Needed: the nut that holds a 254 mm propeller on its stud, on a drone that flies and swims.
- Stud: M6 x 1, right-hand, standing 7 mm out of the propeller's hub.
- Hub: glass-filled nylon, 13 mm in diameter, flat outer face, 6.1 mm bore.
- The clamping force alone drives the propeller, with up to 0.15 N m in either sense.
- Tightening torque is 0.8 N m. Propellers are changed at the tank side, so no special tool may be needed.
- It spins at up to 10,000 rpm in air and must not catch lines or weed under water.
- The number needed is 80 a year.

A smooth nose leaves nothing to catch, so I make the nut as a small spinner, turned from 6061-T6 and anodised. It is 11 mm in diameter, inside the hub's 13 mm, and 17.5 mm long. A 7 mm cylinder runs into an arc that ends in a 3 mm flat.

At 0.8 N m it presses with about 0.8 / (0.2 x 0.006) = 670 N. On the ring between 11 and 6.1 mm that is 10 MPa, which filled nylon bears.

The M6 thread is 8.5 mm deep, so the 7 mm stud can't bottom before the hub is tight. The drill point ends at 12 mm. A 3 mm hole, for a common 2.5 mm hex key as a tommy bar, crosses at 14.5 mm, with 1 mm of metal between. It starts on a 4 mm spot face that lies 2.2 mm from the axis, because a drill would walk on the curved nose.

The bar sets the size of that hole. For 0.8 N m it is pushed with 20 N at 40 mm from the axis. Where it leaves the spot face that is 20 x 37.8 = 756 N mm. In a 2 mm hole that would be 960 MPa in a 2 mm pin, and an ordinary steel pin bends. The hex key is 2.9 mm across its corners, so it passes the 3 mm hole, and its hardened steel bears the 465 MPa that it gets.

One thread hand serves both senses of rotation, so the nut needs removable threadlocker.

CAD program (build123d, mm):

```python
"""Spinner. A tommy bar tightens it. The hole starts on a spot face, so that the drill doesn't walk on the nose."""

import math
from build123d import *

DRILL_POINT = 118
STUD_D = 6
STUD_CORE = 5
SPINNER_D, SPINNER_L, SPINNER_BARREL, SPINNER_TIP_D = 11, 17.5, 7, 3
SPINNER_THREAD, SPINNER_PILOT, TOMMY_D, TOMMY_Z, TOMMY_SPOT_D, TOMMY_SEAT = 8.5, 10.5, 3, 14.5, 4, 2.2  # the bar is a 2.5 mm hex key
DOWN = (Align.CENTER, Align.CENTER, Align.MAX)
CUT = Mode.SUBTRACT


def half_section(corners):
    """The section (radius, z) of a round piece."""
    with BuildSketch(Plane.XZ, mode=Mode.PRIVATE) as section:
        Polygon(*corners, align=None)
    return section.sketch


def blind_hole(d, depth, core, pilot):
    """A hole from z = 0 downward: d to its depth, then the drill's core and point."""
    point = core / 2 / math.tan(math.radians(DRILL_POINT / 2))
    step = [(d / 2, -depth), (core / 2, -depth)] if d > core else []
    with BuildPart(mode=Mode.PRIVATE) as hole:
        revolve(half_section([(0, 0), (d / 2, 0), *step, (core / 2, -pilot), (0, -pilot - point)]), Axis.Z)
    return hole.part


with BuildPart() as spinner:
    with BuildSketch(Plane.XZ):
        with BuildLine():
            Polyline((SPINNER_TIP_D / 2, SPINNER_L), (0, SPINNER_L), (0, 0), (SPINNER_D / 2, 0), (SPINNER_D / 2, SPINNER_BARREL))
            TangentArc((SPINNER_D / 2, SPINNER_BARREL), (SPINNER_TIP_D / 2, SPINNER_L), tangent=(0, 1))
        make_face()
    revolve(axis=Axis.Z)
    thread = blind_hole(STUD_D, SPINNER_THREAD, STUD_CORE, SPINNER_PILOT)
    with Locations(Rot(180, 0, 0)):
        add(thread, mode=CUT)
    with Locations(Plane.XZ.offset(-TOMMY_SEAT)), Locations((0, TOMMY_Z)):
        Cylinder(TOMMY_SPOT_D / 2, SPINNER_D / 2, align=DOWN, mode=CUT)
        Hole(TOMMY_D / 2)

result = spinner.part
```
